This lid closes a micro servo's gearbox, hangs the servo in its tray and takes the gear loads. It joins a 29.6 × 13.2 mm case at z 0, which is also the tray's face, and takes that case's tongue, 0.5 mm thick, 0.4 mm high and 0.55 mm in from the outside, between the screws; with the output axis as x 0 and the case's centre at x −7.3, the tray needs 4.3 mm holes at x −25.3 and 10.7, open to the ends by 2.4 mm slots. Inside it meets a 10 mm bearing (z 7.1 to 9.6) and a 10.74 mm wheel (z 4.1 to 7.0) on the output axis, two more such wheels at x −7.35 (z 1.7 to 3.7) and −13.76 (z 0.25 to 1.45), the pinions on top of these two (5.72 mm up to z 6.8 and 3.19 mm up to z 3.95), a 3.2 mm bush at x −7.35 (z 7.0 to 9.6, 80 N) and a 1.24 mm pin at x −13.76 (up to z 6.25, 20 N), while a 6 mm shaft leaves through the top and four 1.4 mm thread-forming screws rise 4.2 mm into the corners, 26.2 × 9.7 mm apart; 200,000 a year.

The wheels nearly fill the width. With even 1.05 mm walls, the output wheel would clear the drafted side by only 0.11 mm. The walls are therefore scooped round the two upper wheels, which gives at least 0.22 mm and leaves 0.93 mm of plastic.

The lid is an ABS moulding with a straight pull, parted at the underside of its ears, so the outside walls narrow upward. The ears are 1.6 mm thick and span 42 mm.

The bearing sits in a round housing tied to the end wall. The bush has a 5.2 mm boss that joins the round lobe on the roof, which takes its 80 N. The end pin gets a slim boss with a 1.25 mm hole, nominally a sliding fit, so that the lid can lift off.

Each screw bites in a 1.1 mm pilot, 4.7 mm deep, and so doesn't bottom. A rebate round the joint takes the lower case's tongue.

The part in CadQuery (millimetres):

```python
"""Top case. Here x 0 is the case's centre, with the output axis at x 7.3, and the joint with the lower case lies at z 20."""

import math
import cadquery as cq

LENGTH, WIDTH, CORNER_R = 29.6, 13.2, 1.0
WALL, PLATE = 1.05, 0.9  # outer walls; the plate in the lower case that holds the end pin
DRAFT, BOSS_DRAFT = 0.6, 0.05  # in degrees, and as the change in radius of a short boss or hole
BASE = 0.3
UPPER_SEAM = 20.0
ROOF = 27.6
SHOULDER = 25.7
BLOCK_TOP = 30.4
BLOCK_CHAMFER = 0.7
EDGE_R = 0.2
EAR_SPAN, EAR_THICK = 42.0, 1.6
EAR_PITCH, EAR_HOLE, EAR_SLOT = 36.0, 4.3, 2.4
LOBE_R, LOBE_CHAMFER, LOBE_PROUD = 4.2, 0.8, 0.1
PIP_D, PIP_HIGH, PIP_R = 2.7, 0.7, 0.5
COLLAR_D, COLLAR_HIGH, COLLAR_BORE = 9.1, 0.3, 6.2
PAD_START, PAD_END, PAD_FOOT, PAD_WIDTH, PAD_FLARE, PAD_R = -4.6, -12.7, -13.8, 12.2, 0.15, 0.5
RECESS_LONG, RECESS_WIDE, RECESS_DEEP, RECESS_R = 7.5, 11.3, 0.15, 0.9
RELIEF = 3.3
LAP_THICK, LAP_HIGH, LAP_PLAY = 0.5, 0.4, 0.05  # the lower case's tongue, and its play in the rebate
RIB = 1.2
LEAD_IN = 0.3
ROOM_R = 0.3
SCREW_PITCH_X, SCREW_PITCH_Y = 26.2, 9.7
SCREW_CLEAR, SCREW_PILOT, PILOT_DEEP, POST_R = 1.6, 1.1, 4.7, 1.8  # two diameters of full thread bite
WHEEL_D, WHEEL_GAP = 10.74, 0.3  # the side walls are scooped round the two upper wheels, to this gap at the joint and less above it by the draft
FAST_CENTRES = 6.41
LAST_CENTRES = 7.35
OUTPUT_X = 7.3
MIDDLE_X = OUTPUT_X - LAST_CENTRES
END_X = MIDDLE_X - FAST_CENTRES
FACE_3 = 2.0
OUTPUT_FACE = 2.9
CUP_WEB = 0.5
GEAR_BORE = 1.25
SEAT_CHAMFER = 0.1
BUSH_D, BUSH_BOSS_D, TOP_BUSH_LONG = 3.2, 5.2, 2.6  # the bush's diameter, its boss and its length
GEAR_GAP = 0.25
OUTPUT_GAP = 0.4
GEAR_FLOAT = 0.1
END_FLOAT = 0.1
MOTOR_LONG = 15.0
MOTOR_BOSS_HIGH = 0.6
MOTOR_PINION_LONG = 1.3
PINION_SHIM = 0.1
SHAFT_ROOM = 0.35  # over the pinion, for the rotor's end play
BOARD_THICK = 0.8
SOLDER_ROOM = 1.0
POCKET_DEEP = 0.55
FLOOR = BASE + WALL
BOARD_Z = FLOOR - POCKET_DEEP + SOLDER_ROOM
DECK_UNDER = BOARD_Z + BOARD_THICK + MOTOR_LONG
THRUST_HIGH = 0.1
MOTOR_PINION_Z = DECK_UNDER + MOTOR_BOSS_HIGH + PINION_SHIM
HOOD_UNDER = MOTOR_PINION_Z + MOTOR_PINION_LONG + SHAFT_ROOM
GEAR_2_Z = HOOD_UNDER + PLATE + THRUST_HIGH
GEAR_3_Z = GEAR_2_Z + CUP_WEB + GEAR_GAP
OUTPUT_Z = GEAR_3_Z + FACE_3 + OUTPUT_GAP
OUTPUT_TOP = OUTPUT_Z + OUTPUT_FACE
GEAR_2_TOP = GEAR_3_Z + FACE_3 + GEAR_GAP
TOP_BUSH_END = OUTPUT_TOP + TOP_BUSH_LONG
TOP_BUSH_PROUD = 0.2
PIN_BOSS_D = 3.6
END_PIN_LONG = 6.3
UPPER_BEARING_OUTSIDE, UPPER_BEARING_WIDE = 10.0, 2.5
RING_WALL = 0.6
RING_STEP = 0.1
RING_TIGHT = 0.04
UPPER_BEARING_Z = OUTPUT_TOP + RING_STEP
TIP = BASE + 34.3
SLOPE = math.tan(math.radians(DRAFT))
SCREW_SPOTS = [(x * SCREW_PITCH_X / 2, y * SCREW_PITCH_Y / 2) for x in (-1, 1) for y in (-1, 1)]
RECESS_X = PAD_START - RECESS_LONG / 2


def level(z, x=0.0):
    return cq.Workplane("XY", origin=(x, 0, z))


def rounded(long, wide, r):
    """A rectangle with round corners."""
    return cq.Sketch().rect(long, wide).vertices().fillet(r)


def cone(x, y, z, r1, r2, high):
    """An upright cone that stands on the given point."""
    return cq.Solid.makeCone(r1, r2, high, cq.Vector(x, y, z), cq.Vector(0, 0, 1))


def room_plan(inset, shrink=0.0):
    """The room inside the walls, less the four screw posts in its corners; shrink moves its whole edge inward."""
    half_x, half_y, post_r = LENGTH / 2 - inset - shrink, WIDTH / 2 - inset - shrink, POST_R + shrink
    return (
        cq.Sketch()
        .rect(2 * half_x, 2 * half_y)
        .rarray(SCREW_PITCH_X + RELIEF, SCREW_PITCH_Y + RELIEF, 2, 2)
        .face(rounded(RELIEF + 2 * post_r, RELIEF + 2 * post_r, post_r), mode="s")
        .reset()
        .vertices(">X or <X or >Y or <Y")
        .fillet(ROOM_R - shrink)
    )


def drafted_room(inset, mouth, end):
    """That room from its mouth to its end, with draft."""
    high = end - mouth
    far = room_plan(inset, high * SLOPE).moved(cq.Location((0, 0, high)))
    return level(mouth).placeSketch(room_plan(inset), far).loft(ruled=True)


def lap(inset, play=0.0):
    """The tongue of a seam in plan: the inner half of each wall, between the screw posts. With play, the rebate that takes it."""
    return (
        cq.Sketch()
        .rect(LENGTH - 2 * (inset - LAP_THICK - play), WIDTH - 2 * (inset - LAP_THICK - play))
        .rect(LENGTH - 2 * (inset + 2 * play), WIDTH - 2 * (inset + 2 * play), mode="s")
        .push(SCREW_SPOTS)
        .rect(2 * (POST_R + ROOM_R + LAP_THICK - play), 2 * (POST_R + ROOM_R + END_FLOAT - play), mode="s")
        .reset()
    )


def top_skin():
    """The outside of the top case: ears, sloping shoulder, label pad, gear block, lobe, pip and collar."""
    block = (
        level(UPPER_SEAM, (LENGTH / 2 + MIDDLE_X) / 2)
        .placeSketch(rounded(LENGTH / 2 - MIDDLE_X, WIDTH, CORNER_R))
        .extrude(BLOCK_TOP - UPPER_SEAM, taper=DRAFT)
        .faces(">Z").edges().chamfer(BLOCK_CHAMFER)
    )
    ears = (
        level(UPPER_SEAM)
        .placeSketch(rounded(EAR_SPAN, WIDTH, CORNER_R))
        .extrude(EAR_THICK, taper=DRAFT)
        .cut(level(UPPER_SEAM).rarray(EAR_PITCH, 1, 2, 1).circle(EAR_HOLE / 2).extrude(EAR_THICK))
        .cut(level(UPPER_SEAM).rarray(EAR_SPAN, 1, 2, 1).rect(EAR_SPAN - EAR_PITCH, EAR_SLOT).extrude(EAR_THICK))
        .faces(">Z").edges()
        .filter(lambda e: abs(e.Center().y) > EAR_HOLE / 2 + 0.1)
        .fillet(EDGE_R)
    )
    slope = (
        cq.Workplane("XZ")
        .polyline([(PAD_START, ROOF), (-LENGTH / 2, ROOF), (-LENGTH / 2, SHOULDER)])
        .close()
        .extrude(WIDTH, both=True)
    )
    pad = (
        level(SHOULDER)
        .placeSketch(
            rounded(-PAD_FOOT, PAD_WIDTH + 2 * PAD_FLARE, PAD_R).moved(cq.Location((PAD_FOOT / 2, 0, 0))),
            rounded(-PAD_END, PAD_WIDTH, PAD_R).moved(cq.Location((PAD_END / 2, 0, ROOF - SHOULDER))),
        )
        .loft()
    )
    recess = (
        level(ROOF - RECESS_DEEP, RECESS_X)
        .placeSketch(rounded(RECESS_LONG, RECESS_WIDE, RECESS_R))
        .extrude(RECESS_DEEP)
    )
    lobe = (
        cq.Workplane(obj=cone(MIDDLE_X, 0, ROOF, LOBE_R, LOBE_R - BOSS_DRAFT, BLOCK_TOP + LOBE_PROUD - ROOF))
        .faces(">Z").edges().chamfer(LOBE_CHAMFER)
    )
    skin = (
        level(UPPER_SEAM)
        .placeSketch(rounded(LENGTH, WIDTH, CORNER_R))
        .extrude(ROOF - UPPER_SEAM, taper=DRAFT)
        .cut(slope)
        .edges()
        .filter(lambda e: e.BoundingBox().zmin > SHOULDER - 0.1 and abs(e.Center().x - PAD_START) > 0.01)
        .fillet(EDGE_R)
        .union(pad)
        .cut(recess)
        .union(block)
        .union(ears)
        .union(lobe)
    )
    for x, d, high, r in ((MIDDLE_X, PIP_D, PIP_HIGH, PIP_R), (OUTPUT_X, COLLAR_D, COLLAR_HIGH, EDGE_R)):
        skin = skin.union(level(BLOCK_TOP, x).circle(d / 2).extrude(high).faces(">Z").edges().fillet(r))
    return skin


outside, housing = UPPER_BEARING_OUTSIDE - RING_TIGHT, UPPER_BEARING_OUTSIDE / 2 + WALL
ceiling, bush_mouth, pin_mouth = BLOCK_TOP - WALL, OUTPUT_TOP + TOP_BUSH_PROUD, GEAR_2_TOP + GEAR_FLOAT
room = (
    cq.Workplane("XZ")
    .polyline([
        (-LENGTH / 2, UPPER_SEAM), (LENGTH / 2, UPPER_SEAM), (LENGTH / 2, ceiling),
        (MIDDLE_X + WALL + LEAD_IN, ceiling), (MIDDLE_X + WALL, ROOF - WALL - RECESS_DEEP),
        (PAD_END + WALL, ROOF - WALL - RECESS_DEEP), (-LENGTH / 2, SHOULDER - 2 * WALL),
    ])
    .close()
    .extrude(WIDTH, both=True)
    .union(level(UPPER_SEAM, MIDDLE_X).circle(LOBE_R - WALL).extrude(bush_mouth + LEAD_IN - UPPER_SEAM, taper=DRAFT))
    .intersect(drafted_room(WALL, UPPER_SEAM, BLOCK_TOP))
)
for x, top in ((MIDDLE_X, GEAR_3_Z + FACE_3), (OUTPUT_X, OUTPUT_TOP)):
    room = room.union(level(UPPER_SEAM, x).circle(WHEEL_D / 2 + WHEEL_GAP).extrude(top + WHEEL_GAP - UPPER_SEAM, taper=DRAFT))

case = (
    top_skin()
    .cut(room)
    .cut(level(UPPER_SEAM).placeSketch(lap(WALL, LAP_PLAY)).extrude(LAP_HIGH + END_FLOAT))
)

# Housing of the upper bearing, tied to the end wall
rib_high = ceiling - UPPER_BEARING_Z - 2 * LEAD_IN
rib = (
    level(ceiling - rib_high, OUTPUT_X + housing)
    .rect(WALL - 2 * rib_high * SLOPE, 2 * RIB - 2 * rib_high * SLOPE)
    .workplane(offset=rib_high)
    .rect(WALL, 2 * RIB)
    .loft(ruled=True)
)
case = case.union(
    cone(OUTPUT_X, 0, UPPER_BEARING_Z + LEAD_IN, housing, housing + BOSS_DRAFT, ceiling - UPPER_BEARING_Z - LEAD_IN)
).union(rib)

# Boss of the top bush, joined on one side to the lobe, which takes its load, and boss of the end pin
pin_boss_high = ROOF - WALL - pin_mouth
pin_boss_tip = PIN_BOSS_D / 2 - pin_boss_high * math.tan(math.radians(2 * DRAFT))
case = case.union(
    cone(MIDDLE_X, 0, bush_mouth, BUSH_BOSS_D / 2, BUSH_BOSS_D / 2 + BOSS_DRAFT, ceiling - bush_mouth)
).union(cone(END_X, 0, pin_mouth, pin_boss_tip, PIN_BOSS_D / 2, pin_boss_high))

mouth, seat, clear = UPPER_BEARING_Z + LEAD_IN, UPPER_BEARING_Z + UPPER_BEARING_WIDE, outside / 2 - RING_WALL
case = case.cut(
    cq.Workplane("XZ", origin=(OUTPUT_X, 0, 0))
    .polyline([
        (0, OUTPUT_TOP), (outside / 2 + LEAD_IN, OUTPUT_TOP), (outside / 2 + LEAD_IN, mouth),
        (outside / 2, mouth + LEAD_IN), (outside / 2, seat), (clear, seat),
        (clear - RING_STEP, seat + RING_STEP), (COLLAR_BORE / 2, seat + RING_STEP), (COLLAR_BORE / 2, TIP), (0, TIP),
    ])
    .close()
    .revolve(360, (0, 0, 0), (0, 1, 0))
)
for x, d, start, end, lead in (
    (MIDDLE_X, BUSH_D, bush_mouth, TOP_BUSH_END, SEAT_CHAMFER),
    (END_X, GEAR_BORE, pin_mouth, HOOD_UNDER + END_PIN_LONG + END_FLOAT, LEAD_IN),
):
    case = case.cut(level(start, x).circle(d / 2).extrude(end - start))
    case = case.cut(cone(x, 0, start, d / 2 + lead, d / 2 - lead, 2 * lead))

case = case.cut(level(UPPER_SEAM).pushPoints(SCREW_SPOTS).circle(SCREW_PILOT / 2).extrude(PILOT_DEEP))
for x, y in SCREW_SPOTS:
    case = case.cut(cone(x, y, UPPER_SEAM, SCREW_CLEAR / 2, SCREW_PILOT / 2, LEAD_IN))

result = case
```
